This plate closes the back of a small code lock and guides the slider for changing the code. Datum: the knob's axis, x toward the dials, y across.

- Seat: x = 10.35 to 43.75, 19.3 mm wide, 0.76 mm below the lock's back. Along both long sides run channels 1.5 mm wide and 1.9 mm deep.
- Four studs, 1.7 mm, at (23.05, 6.35), (30.35, 6.35), (41, 6.35) and (38.2, -6.35).
- The slider's pip, 3.2 mm wide and 2 mm thick, stands through the plate at x = 41 to 43, centred on y = 0. It moves 2.3 mm toward the knob, then 1.8 mm toward -y, and must stay parked there against a spring.
- Three spring fingers lift the plate with up to 1.6 N each, and thumbs push on the dials behind it.

Indoors. 100,000 a year.

The plate must lie flush in its seat, hold down the springs and park the pip. I stamp it from 0.76 mm DC01, which fills the seat's depth. It is pierced, notched and flanged in a progressive die, tumbled and nickel plated.

It measures 33.1 x 19 mm. Its long sides are folded to flanges 2.5 mm high overall, which drop into the channels and stiffen the thin plate. Four 1.85 mm holes fit over the studs, whose ends are spread to hold it. One flange has four open notches.

The pip's notch is stepped. A slot 3.6 mm wide comes in from the end and stops at x = 38.7, which sets the 2.3 mm stroke. From there a pocket, 2.2 mm wide, runs aside to y = -3.65. The 2 mm pip swings into it and rests behind the step, so the spring cannot push it back. About 1.8 mm of metal remains between the pocket and the nearest stud hole.

The model, in CadQuery:

```python
"""Lock cover."""

import cadquery as cq

DIAL_PLAY = 0.2
DIALS = 3
DIAL_PITCH = 7.3
FIRST_DIAL = 19.4
DIAL_W = 4
DIAL_X = [FIRST_DIAL + i * DIAL_PITCH for i in range(DIALS)]
SLEEVE_X = [x - DIAL_W / 2 for x in DIAL_X]
RESET = 2.3
PIP_W = 3.2
SLIDER_NOSE = 1.7
SLIDER_T = 2
SLIDER_X = SLEEVE_X[-1] + DIAL_PITCH
SLIDER_END = SLIDER_X + SLIDER_NOSE + SLIDER_T
COVER_T, COVER_R, COVER_X, COVER_W, COVER_H = 0.76, 0.4, (10.5, 43.6), 19, 2.5
COVER_WINDOWS, WINDOW_Y = [(13.2, 2.6), *[(x, 3.6) for x in DIAL_X]], 6.2
PARK_Y = -3.65
STUD_HOLE = 1.85
STUD_Y = 6.35
STUDS = [*[(x + DIAL_PITCH / 2, STUD_Y) for x in DIAL_X[:2]], (38.2, -STUD_Y), (41, STUD_Y)]


def rounded_block(width, height, r):
    """Block along the cover, standing on its lower edge, with its two long top edges rounded."""
    return (
        cq.Workplane("XY", origin=(COVER_X[0], 0, -COVER_H))
        .box(COVER_X[1] - COVER_X[0], width, height, centered=(False, True, False))
        .edges("|X and >Z")
        .fillet(r)
    )


def pip_notch():
    """The stepped notch in the cover: the pip goes in along it, and parks behind the step."""
    x, half = SLIDER_END - SLIDER_T - RESET, PIP_W / 2 + DIAL_PLAY
    step, out = x + SLIDER_T + DIAL_PLAY, COVER_X[1] + 1
    return (
        cq.Workplane("XY")
        .polyline([(x, half), (x, PARK_Y), (step, PARK_Y), (step, -half), (out, -half), (out, half)])
        .close()
        .extrude(-COVER_H)
        .edges("|Z")
        .fillet(0.3)
    )


cover = rounded_block(COVER_W, COVER_H, COVER_R + COVER_T).cut(
    rounded_block(COVER_W - 2 * COVER_T, COVER_H - COVER_T, COVER_R)
)
for x, width in COVER_WINDOWS:
    window = (
        cq.Workplane("XY", origin=(x, WINDOW_Y, -COVER_H))
        .box(width, COVER_W, COVER_H, centered=(True, False, False))
        .edges("|Z")
        .fillet(0.3)
    )
    cover = cover.cut(window)
cover = cover.cut(pip_notch())
cover = cover.cut(cq.Workplane("XY").pushPoints(STUDS).circle(STUD_HOLE / 2).extrude(-COVER_H))

result = cover
```
